Please design a skirt for the front edge of a feeder table. The table is a 20 mm steel plate, and valve blocks hang under it, 105 mm behind its front edge. The skirt screens the middle of them from the operator's side: at least 440 mm of width, centred, and 25 mm down from the plate's underside.

The plate has two M4 threads in its underside, 180 mm either side of the centre and 25 mm behind the front edge. Feeders are pushed in over that edge all day, so the skirt must stay behind it. The skirt carries no load beyond a knock from a hand. It sits indoors, in plain view. Each machine has two tables, which makes 600 skirts a year.

An angle in 2 mm steel does this: one flange lies under the table, the other hangs down as the screen. It is laser-cut, brushed, bent once and powder coated, since it is in view. The laser leaves sharp edges, and hands knock against them: the flat blank is brushed on both sides until all cut edges are broken by 0.3 mm, which the model leaves undrawn.

The top flange is 470 x 36 and has two 4.5 mm holes for M4 button screws. They lie 23 mm behind the screen's face, so a key reaches them from below. The screen hangs 30 mm down and narrows from 470 to 444. Its lower corners would be sharp points to a hand, so the laser cuts them to a 2 mm radius. That leaves 441 mm of straight edge between them, so it still covers the 440 asked for at its lower edge. Its face stands 2 mm behind the table's edge, out of the feeders' way.

An M4 x 8 screw through 2 mm of sheet leaves 6 mm in the plate, plenty for a part that takes only knocks.

The model, in build123d:

```python
"""Bank apron. x = 0 is the table's centre and +y points to its rear; its front edge lies at y = -215 and its underside at z = 765."""

import math
from functools import cache
from build123d import *

UP = (0, 0, 1)
DOWN = (0, 0, -1)
CUT = Mode.SUBTRACT
SIDES = (-1, 1)
THREAD_PITCH = {2.5: 0.45, 3: 0.5, 4: 0.7, 5: 0.8, 6: 1, 8: 1.25, 30: 3.5}
CLEARANCE_D = {2.5: 2.9, 3: 3.4, 4: 4.5, 5: 5.5, 6: 6.6, 8: 9}
COUNTERBORE_D = {2.5: 5.5, 3: 6.5, 4: 8, 5: 10, 6: 11, 8: 15}
CAP = "ISO4762"
BUTTON = "ISO7380"
SUNK = "ISO10642"


def row(count, pitch, middle=0):
    return [middle + (k - (count - 1) / 2) * pitch for k in range(count)]


SHEET = 2
HALF = 650
MOUTH_LEFT, MOUTH_RIGHT = -465, 325  # opening for the hoods and feeders
MOUTH_X, MOUTH_HALF = (MOUTH_LEFT + MOUTH_RIGHT) / 2, (MOUTH_RIGHT - MOUTH_LEFT) / 2
POST_YS = (-354, 270)
POST_T = 8
POST_X = HALF - SHEET - POST_T
BRACKET_Y = 594
HINGE_Y = 354
TRAY_Z = 130
PARTING = 634
DECK = 640
SHOULDER, RIDGE, STOCK = 950, 985, 4
FEET = [(s * 583, y) for s in SIDES for y in (-610, 565)]
Y_FRONT = -293
Y_BUFFER_L = 40
Y_RAIL_W = 23
Y_RAIL_X = 552
Y_RAIL_MID = 77
Y_RAIL_L = 940
Y_NUT_Y = -62
Y_NUT_FLANGE = 10
Y_FIXED_Y = Y_FRONT + Y_NUT_Y - Y_NUT_FLANGE - Y_BUFFER_L - 8
Y_MOTOR_Y = Y_FIXED_Y - 92
FRONT_RAIL_Y = -300
BOARD_W = 250
RAIL_GAP = BOARD_W + 1
RAIL_T = 12
STAND_X = 420
STAND_T = 20
SADDLE_T = 35
SADDLE_Y = FRONT_RAIL_Y + RAIL_GAP + RAIL_T
STAND_YS = (FRONT_RAIL_Y - RAIL_T, SADDLE_Y + SADDLE_T)  # inner faces
TABLE_Y = -175
BANK_YS = (-375, 249)
BANK_CHEEK_X = 365
BANK_LOW = 765
BANK_FRONT = -215
CAMERA_AT = (130, 119)
CHANGER_AT = (-220, 104)
FRAME_EARTH = Pos(372, -500, DECK)


def across(axis, at):
    """The sketch plane square to an axis: (y, z) for x, (x, z) for y, (x, y) for z."""
    return {"x": Plane.YZ.offset(at), "y": Plane.XZ.offset(-at), "z": Plane.XY.offset(at)}[axis]


def oblong(u0, u1, v0, v1, radius=0):
    return [(u0, v0, radius), (u1, v0, radius), (u1, v1, radius), (u0, v1, radius)]


def outline(plane, corners):
    """A sketch through corners (u, v) or (u, v, radius)."""
    with BuildSketch(plane) as sketch:
        Polygon(*[c[:2] for c in corners], align=None)
        for c in corners:
            if c[2:] and c[2]:
                fillet(sketch.vertices().sort_by_distance((*c[:2], 0))[0], c[2])
    return sketch.sketch


def revolved(profile, places):
    """A profile of (radius, z), revolved about the z axis of each place."""
    body = Solid.revolve(outline(Plane.XZ, profile).face(), 360, Axis.Z)
    return [body.moved(place) for place in places]


def aimed(starts, way):
    return [Plane(start, z_dir=way).location for start in starts]


def within(places, inner):
    return [place * each for place in places for each in inner]


class Bolts:
    """A set of like screws: their heads bear at seats, their shanks point along way, and the tapped piece begins grip further on."""

    def __init__(self, m, length, grip, way, seats, kind=CAP):
        self.m, self.length, self.grip, self.kind = m, length, grip, kind
        self.places = aimed(seats, -Vector(way))

    def at(self, places):
        twin = Bolts(self.m, self.length, self.grip, UP, [], self.kind)
        twin.places = within(places, self.places)
        return twin

    def ends(self):
        """Where the tapped piece begins: the seats of nuts."""
        return [place * Pos(0, 0, -self.grip) for place in self.places]

    def threads(self, depth):
        """The tapped holes that a bought unit has for them."""
        ends = [[(place * Pos(0, 0, -z)).position for z in (self.grip, self.grip + depth)] for place in self.places]
        return [thread(False, self.m, THREAD_PITCH[self.m], *pair) for pair in ends]


def thread(male, d, pitch, start, end):
    return {"male": male, "d": d, "pitch": pitch, "from": list(start), "to": list(end)}


def clearance(*sets, sink=0):
    """Clearance holes, counterbored sink deep, or countersunk."""
    holes = []
    for b in sets:
        r = CLEARANCE_D[b.m] / 2
        if b.kind == SUNK:
            mouth = [(r, r - 1.125 * b.m), (1.125 * b.m, 0), (0, 0)]
        elif sink:
            head = COUNTERBORE_D[b.m] / 2
            mouth = [(r, 0), (head, 0), (head, sink), (0, sink)]
        else:
            mouth = [(r, 0), (0, 0)]
        holes += revolved([(0, -b.grip), (r, -b.grip), *mouth], b.places)
    add(holes, mode=CUT)


def folded(t, inward, *faces):
    """Sheet metal, bent to a radius of t. Each face is given by its outside corners and hangs on an edge of an earlier one; inward is the first face's metal side."""
    faces = [[Vector(p) for p in face] for face in faces]
    normals, backs, folds = [Vector(inward).normalized()], [[0.0] * len(face) for face in faces], []

    def edge(face, k):
        turning = sum((p.cross(q) for p, q in zip(face, face[1:] + face[:1])), Vector()).normalized()
        along = (face[(k + 1) % len(face)] - face[k]).normalized()
        return face[k], along, turning.cross(along)

    def in_line(a, b):
        return a[1].cross(b[1]).length < 1e-6 and (b[0] - a[0]).cross(a[1]).length < 1e-4

    for c, child in enumerate(faces[1:], 1):
        p, i, j = next((p, i, j) for p in reversed(range(c)) for i in range(len(faces[p])) for j in range(len(child)) if in_line(edge(faces[p], i), edge(child, j)))
        out, on = -edge(faces[p], i)[2], edge(child, j)[2]
        angle, hinge = out.get_angle(on), out.cross(on).normalized()
        convex = on.dot(normals[p]) > 0
        normals.append(normals[p].rotate(Axis((0, 0, 0), hinge), angle))
        backs[p][i] = backs[c][j] = (2 * t if convex else t) * math.tan(math.radians(angle / 2))
        folds.append((p, i, c, j, angle, hinge, 2 * t if convex else -t))
    flats = []
    for face, back in zip(faces, backs):
        edges = [edge(face, k) for k in range(len(face))]
        flats.append([face[k] + edges[k - 1][1] * (back[k] / edges[k - 1][1].dot(edges[k][2])) + edges[k][1] * (back[k - 1] / edges[k][1].dot(edges[k - 1][2])) for k in range(len(face))])
    for flat, normal in zip(flats, normals):
        extrude(Face(Wire.make_polygon(flat)), amount=t, dir=normal)
    for p, i, c, j, angle, hinge, radius in folds:
        spans = [sorted((flat[n % len(flat)] - flats[p][i]).dot(hinge) for n in (k, k + 1)) for flat, k in ((flats[p], i), (flats[c], j))]
        a, b = (flats[p][i] + hinge * s for s in (max(s[0] for s in spans), min(s[1] for s in spans)))
        section = Face(Wire.make_polygon([a, b, b + normals[p] * t, a + normals[p] * t]))
        add(Solid.revolve(section, angle, Axis(a + normals[p] * radius, hinge)))


def lifted(axis, at, corners):
    """Corners (u, v) of a face square to an axis, as points in space."""
    return [across(axis, at).from_local_coords(c[:2]) for c in corners]


def piece(entry):
    def mark(build):
        build = cache(build)
        build.title = build.__name__.removeprefix("make_").replace("_", " ").capitalize()
        build.entry = entry if "bought" in entry else {"folder": build.__name__.removeprefix("make_"), **entry}
        return build
    return mark


def made(material, finish, **more):
    return piece({"material": material, "finish": finish, **more})


TURNED = Rot(0, 0, 180)
STANDS = [Pos(s * STAND_X, y) * turn for y, turn in zip(STAND_YS, (Pos(), TURNED)) for s in SIDES]
TABLE = Pos(0, TABLE_Y)
BANKS = [Pos(MOUTH_X, BANK_YS[0]), Pos(MOUTH_X, BANK_YS[1]) * TURNED]
BANK_CHEEKS = [Pos(s * BANK_CHEEK_X, 0) for s in SIDES]
BANK_PLUGS = [Pos(x, -595, DECK) for x in (-273, -7)]
CAMERA, CHANGER = Pos(*CAMERA_AT, DECK), Pos(*CHANGER_AT)
HOODS = [Pos(MOUTH_X, -HINGE_Y), Pos(MOUTH_X, HINGE_Y) * TURNED]
PILLAR_BRACKETS = within(HOODS, [Pos(s * (MOUTH_HALF + SHEET), HINGE_Y - BRACKET_Y) * Rot(0, 0, 90 + 90 * s) for s in SIDES])
OVER_FRAME = HALF - SHEET
APRON_BOLTS = Bolts(4, 8, SHEET, UP, [(x, BANK_FRONT + 25, BANK_LOW - SHEET) for x in row(2, 360)], BUTTON)


def flipped(side, x0, x1):
    return sorted((side * x0, side * x1))


def pad_limits(place, width, depth):
    x, y, _ = place.position
    return x - width / 2, x + width / 2, y - depth / 2, y + depth / 2


DECK_PADS = [pad_limits(place, *size) for places, size in ((within(within(BANKS, BANK_CHEEKS), [Pos(0, -56)]), (80, 196)), (within(STANDS, [Pos(0, -STAND_T / 2)]), (118, 34)), ([TABLE], (304, 64)),
                                                           (BANK_PLUGS, (86, 34)), ([CAMERA], (178, 118)), (within([CHANGER], [Pos(s * 168, 32) for s in SIDES]), (44, 144)), ([FRAME_EARTH], (30, 30)),
                                                           (within(PILLAR_BRACKETS, [Pos(15, 0)]), (48, 38))) for place in places]
RIDGE_FRONT = Y_RAIL_MID - Y_RAIL_L / 2 - 4
FRAME_SEATS = [("+Z", (x0 - 2, x1 + 2, y0 - 2, y1 + 2, DECK, DECK + STOCK)) for x0, x1, y0, y1 in DECK_PADS]
FRAME_SEATS += [("-Z", (x - 50, x + 50, y - 52, y + 52, TRAY_Z - STOCK, TRAY_Z)) for x, y in FEET]
for s, way in zip(SIDES, ("-X", "+X")):
    FRAME_SEATS += [("+Z", (*flipped(s, Y_RAIL_X - Y_RAIL_W / 2, Y_RAIL_X + 24), RIDGE_FRONT - 11, 570, RIDGE, RIDGE + STOCK))]  # leaves a shoulder inside the rail
    FRAME_SEATS += [("+Z", (*flipped(s, 573, 638), Y_MOTOR_Y - 10, 570, SHOULDER, SHOULDER + STOCK)),
                    ("+Z", (*flipped(s, 515, 590), Y_MOTOR_Y - 8, RIDGE_FRONT - 2, SHOULDER, SHOULDER + STOCK)), (way, (*flipped(s, OVER_FRAME, OVER_FRAME + 5), -635, 635, 560, 640))]
    FRAME_SEATS += [(way, (*flipped(s, POST_X, POST_X + 8), y - 34, y + 34, PARTING, 935)) for y in POST_YS]


@made("steel DC01", "#2b2b2e paint")
def make_bank_apron():  # its blank is brushed on both sides until all cut edges are broken 0.3, which is left undrawn
    y = BANK_FRONT + 2
    with BuildPart() as apron:
        folded(SHEET, DOWN, lifted("z", BANK_LOW, oblong(-235, 235, y, y + 36)), lifted("y", y, [(-235, BANK_LOW), (235, BANK_LOW), (222, BANK_LOW - 30), (-222, BANK_LOW - 30)]))
        clearance(APRON_BOLTS)
        fillet(apron.edges().filter_by(Axis.Y).group_by(Axis.Z)[0], 2)  # the screen's lower corners, for the hands that knock against them
    return apron.part


result = make_bank_apron()
```
